- Two of these carry a hose bracket clear of a robot's forearm.
- Forearm: a flat pad for each post, about 35 across and 55 along, 62 mm from the forearm's axis. Each has two M6 threads, 24 mm apart along the arm.
- Bracket: a folded channel whose inner face lies 135 mm from the axis. Its flanges are 52 mm apart inside and reach back past the post's end.
- The posts stand 218 mm apart, and the bracket reaches 198 mm beyond one of them.
- Load: the hose tugs the bracket's far end sideways with up to 100 N.
- Weight counts, since the arm carries it. 80 a year.

Between pad and bracket there are 73 mm to bridge. A solid block cut to that length, with two through holes, lets long M6 screws clamp bracket, post and forearm together; nothing needs a thread of its own.

Aluminium 6061 flat bar, 30 x 50 mm, is sawn off and drilled. The block stays within the pad's face, and 30 mm leaves 11 on each side inside the bracket's flanges. The 6.6 mm holes are 24 mm apart, on the block's middle line.

A tug of 100 N at the bracket's end puts about 190 N on the nearer post, or 14 N m at its foot. The block itself hardly feels that. The width matters for the joint: with a modest 5 kN in each screw, a foot 30 mm wide starts to lift only at 50 N m.

Each post weighs about 0.3 kg. Tube would be lighter, but would need end plates.

The model, in CadQuery:

```python
"""Bracket post. z = 0 is its foot on the forearm's pad, 62 mm from the forearm's axis; z points outward, and y runs along the arm."""

import cadquery as cq

CLEARANCE = {3: 3.4, 4: 4.5, 5: 5.5, 6: 6.6, 8: 9, 10: 11, 12: 13.5, 16: 17.5}  # ISO 273

BRACKET_PAD_FACE = 62
BRACKET_FACE = 138

BRACKET_BLOCK = (30, 50, BRACKET_FACE - 3 - BRACKET_PAD_FACE)


def make_bracket_post():
    width, length, height = BRACKET_BLOCK
    return (
        cq.Workplane("XY")
        .box(width, length, height, centered=(True, True, False))
        .faces(">Z")
        .workplane(origin=(0, 0, height))
        .pushPoints([(0, -12), (0, 12)])
        .hole(CLEARANCE[6])
    )


result = make_bracket_post()
```
